A drone's direct-drive rotor motor needs a fixed part that carries bearings and stator. Heights z are from the arm's axis, x points outward along the arm, and the shaft is the datum.

- The arm's mount has a flat table at z 36, from x -34 to 50 and out to y ±43 (only ±22 beyond x 24), with four M5 screws from below at x ±15, y ±37.
- The speed controller's bracket takes two M4 at x -47, y ±19, also from below.
- Two 6002 bearings (32 x 9 mm), with a 15 mm spacer between their inner rings; the lower one starts at z 44.
- The stator has a 64 mm bore and sits from z 56 to 76.
- The rotating bell has a 119 mm bore, its rim at z 48 and its inner boss at z 84.
- Three 5.2 mm phase leads arrive from -x at z 36 and turn up at x -44.
- Cooling air rises through the motor, partly from four 11 mm holes in the table at radius 24, at ±67.5° and ±112.5°.
- Thrust 380 N upward, torque 22 N m.
- 1,200 a year.

Bearing seats and stator seat must be concentric, so this is a turned part: 6061-T6 bar, anodised with the seats masked.

It is a plate 112 mm across and 6 mm thick, with a 64 mm hub up to z 77. The plate's top lies 6 mm under the bell's rim, and the hub ends 7 mm under the bell's boss. A 2 mm shoulder separates the bearing seats. Thrust lifts the rotor, and the lower bearing pushes up against that shoulder, so the bond in its seat doesn't carry the thrust alone.

Air needs its own ways. Eight 11 mm holes run the full height of the hub, four of them over the table's holes, with about 2.5 mm of metal on each side. The table shuts the other four from below, so they only save weight. Seven 16 mm holes pierce the plate outside the hub. The table covers part of each, and leaves about 740 of their 1,410 mm² open. A 17 mm slot from the edge lets the three leads turn up to the stator.

The M5 and M4 threads use the plate's full 6 mm.

CAD program (build123d, mm):

```python
"""Motor base."""

import math
from typing import NamedTuple
from build123d import *

MOUNT_TOP, MOUNT_WING, MOUNT_SCREW = 36, (24, 43, 6), (15, 37)
BASE_D, BASE_TOP, BASE_HUB_D = 112, 42, 64
BASE_AIR = [(24, 11, [22.5 + 45 * k for k in range(8)]), (45, 16, (0, 36, 90, 134, -134, -90, -36))]  # air holes: radius, bore, angles
STATOR_Z = 56
BEARING_D = 32
BEARING_W = 9
BEARING_Z = (44, 68)
NECK_SCREW = (-47, 19)
PITCH = {3: 0.5, 4: 0.7, 5: 0.8, 6: 1, 12: 1.5}
CLEARANCE = {3: 3.4, 4: 4.5, 5: 5.5, 6: 6.6}
UP, DOWN, CUT = (0, 0, 1), (0, 0, -1), Mode.SUBTRACT
SIDES = (1, -1)


def plane(axis, at=0):
    """The sketch plane square to an axis: X has (y, z), Y has (x, z), Z has (x, y)."""
    return {"X": Plane.YZ.offset(at), "Y": Plane.XZ.offset(-at), "Z": Plane.XY.offset(at)}[axis]


def outline(points, on=Plane.XY):
    """A polygon; a third number rounds that corner."""
    clockwise = sum(a[0] * b[1] - a[1] * b[0] for a, b in zip(points, points[1:] + points[:1])) < 0
    with BuildSketch(on) as sketch:
        Polygon(*[p[:2] for p in (points[::-1] if clockwise else points)], align=None)
        for u, v, r in (p for p in points if len(p) > 2 and p[2]):
            fillet(sketch.vertices().sort_by_distance((u, v, 0))[0], r)
    return sketch.sketch


def rectangle(u0, u1, v0, v1, r=0):
    return [(u0, v0, r), (u1, v0, r), (u1, v1, r), (u0, v1, r)]


def polar(r, angle):
    return r * math.cos(math.radians(angle)), r * math.sin(math.radians(angle))


def slab(shape, axis, start, end, mode=Mode.ADD, draft=0):
    """Extrudes corner points, or a flat sketch, along an axis; with draft it narrows toward the end."""
    sketch = outline(shape) if isinstance(shape, list) else shape
    faces = [face if face.normal_at().Z > 0 else -face for face in sketch.faces()]
    solid = extrude(faces, abs(end - start), dir=UP, taper=draft, mode=Mode.PRIVATE)
    if (end > start) == (axis == "Y"):
        solid = solid.mirror(Plane.XY)
    return add(plane(axis, start) * solid, mode=mode)


def turned(points, axis="Z", mode=Mode.ADD):
    """Revolves (radius, height) corners about X or Z."""
    if axis == "Z":
        return revolve(outline(points, Plane.XZ).faces(), Axis.Z, mode=mode)
    return revolve(outline([(p[1], p[0], *p[2:]) for p in points]).faces(), Axis.X, mode=mode)


class Bore(NamedTuple):
    """A drilled hole of diameter d. A tapped one has the size of its screw for the length of its thread."""

    at: tuple
    along: tuple
    d: float
    depth: float
    tap: int = 0
    thread: float = 0
    reamed: bool = False
    pointed: bool = False


def clear(at, along, m, depth):
    return Bore(at, along, CLEARANCE[m], depth)


def tapped(at, along, m, depth, blind=False):
    return Bore(at, along, round(m - PITCH[m], 1), depth + 3 * PITCH[m] * blind, m, depth)


def drill(bores):
    cutters = []
    for b in bores:
        mouth = Plane(Vector(b.at) - Vector(b.along) * 0.5, z_dir=b.along)
        if b.tap:
            cutters.append(Solid.make_cylinder(b.tap / 2, b.thread + 0.5, mouth))
        if b.depth > b.thread:
            cutters.append(Solid.make_cylinder(b.d / 2, b.depth + 0.5, mouth))
        if b.pointed:
            cutters.append(Solid.make_cone(b.d / 2, 0, 0.3 * b.d, mouth.offset(b.depth + 0.5)))
    add(cutters, mode=CUT)


MOUNT_BASE_HOLES = [clear((a * MOUNT_SCREW[0], b * MOUNT_SCREW[1], MOUNT_TOP), DOWN, 5, MOUNT_WING[2]) for a in SIDES for b in SIDES]
BASE_HUB_TOP = BEARING_Z[1] + BEARING_W
BASE_MOUNT_TAPS = [tapped((*b.at[:2], MOUNT_TOP), UP, 5, BASE_TOP - MOUNT_TOP) for b in MOUNT_BASE_HOLES]
BASE_NECK_TAPS = [tapped((NECK_SCREW[0], s * NECK_SCREW[1], MOUNT_TOP), UP, 4, BASE_TOP - MOUNT_TOP) for s in SIDES]
BASE_AIR_HOLES = [Bore((*polar(r, a), MOUNT_TOP), UP, d, (BASE_TOP if 2 * r > BASE_HUB_D else BASE_HUB_TOP) - MOUNT_TOP) for r, d, angles in BASE_AIR for a in angles]
BASE_SLOT = rectangle(-BASE_D / 2 - 8, -38, -8.5, 8.5, 4.5)


def motor_base_profile():
    r, hub, seat, low = BASE_D / 2, BASE_HUB_D / 2, BEARING_D / 2 + 0.01, BEARING_Z[0] + BEARING_W
    return [(seat + 0.6, MOUNT_TOP), (r, MOUNT_TOP), (r, BASE_TOP), (hub + 2, BASE_TOP, 2), (hub + 2, STATOR_Z), (hub, STATOR_Z), (hub, BASE_HUB_TOP - 0.8), (hub - 0.8, BASE_HUB_TOP),
            (seat + 0.6, BASE_HUB_TOP), (seat, BASE_HUB_TOP - 0.6), (seat, BEARING_Z[1]), (seat - 2, BEARING_Z[1]), (seat - 2, low), (seat, low), (seat, MOUNT_TOP + 0.6)]


with BuildPart() as base:
    turned(motor_base_profile())
    slab(BASE_SLOT, "Z", MOUNT_TOP, BASE_TOP, CUT)
    drill(BASE_MOUNT_TAPS + BASE_NECK_TAPS + BASE_AIR_HOLES)

result = base.part
```
